Please design the middle prop under each side wing of a motion floor. It carries the wing's outer edge back to the truss. Measure y outwards from the truss post's outer face and z from the slab. The post is 90 mm square and stands on a chord whose top is at z = 570. The edge beam's inner face is upright, at y = 2,105. Where the prop meets it, the beam's underside lies at z = 1,578 at the highest and its top at about 1,716 at the lowest, because the beam slopes along its length. The prop's end must lie wholly on that face. Worst load: 5 kN down at the edge beam, movement included. Indoors, dry; two a year.

Both ends land on upright faces, so the prop is a parallelogram: one 90 × 90 × 6 mm S355 tube with the same 25.5° cut at each end, 2,332 mm along its axis. The tube is as wide as the post.

The angle comes from the two seats. A cut end is 90/cos 25.5° = 100 mm tall. At the top it's welded in at z = 1,591 to 1,691, wholly on the flat of the edge beam's face. At the bottom it covers z = 587 to 687, just above the chord, so the thrust enters the post close to its joint. The beam's rounded corners set these heights: they take 12 mm off the flat, which thus begins at z = 1,590 where the underside is highest. With both ends 10 mm lower, the prop would still be inside the beam's outline, but its lower edge would lie up to 7 mm below the flat, with a gap of up to 2.4 mm behind the weld.

The force along the tube is 5/sin 25.5° = 11.6 kN, or 6 MPa on 1,923 mm², with the corners rounded. Euler's load is about 840 kN, but the tube yields at 1,923 × 355 = 683 kN, and with the usual crookedness it would buckle at about 400 kN. That is still over 30 times the force, so a lighter tube would also carry the load. Sawing and welding are all it needs.

The model, in OpenSCAD:

```openscad
// Mid strut. X runs up the tube's axis from the middle of its cut on the post's face,
// which is welded in 637 above the slab; +Y is the tube's upper side, and Z runs across its width.

$fn = 96;

BEAM_WIDTH = 100;

// truss tube
depth = 90;
width = 90;
wall = 6;
HALF = width / 2;

WING_Y = 2500;
EDGE_Y = 4750;
STRUT_ANGLE = 25.5;  // wing struts end on the edge beam's inner face

STRUT_RUN = EDGE_Y - BEAM_WIDTH - WING_Y - HALF;
length = STRUT_RUN / cos(STRUT_ANGLE);
spare = 2 * depth;

module rounded_rectangle(x, y, r) {
    offset(r = r)
        square([x - 2 * r, y - 2 * r], center = true);
}

module tube() {
    translate([-spare, 0, 0])
        rotate([90, 0, 90])
            linear_extrude(height = length + 2 * spare)
                difference() {
                    rounded_rectangle(depth, width, 2 * wall);
                    rounded_rectangle(depth - 2 * wall, width - 2 * wall, wall);
                }
}

// The space between the two mitred ends, larger than the tube in Y and Z.
module between_mitres() {
    shift = depth * tan(STRUT_ANGLE);
    linear_extrude(height = 2 * width, center = true)
        polygon([
            [-shift, -depth],
            [length - shift, -depth],
            [length + shift, depth],
            [shift, depth]
        ]);
}

intersection() {
    tube();
    between_mitres();
}
```
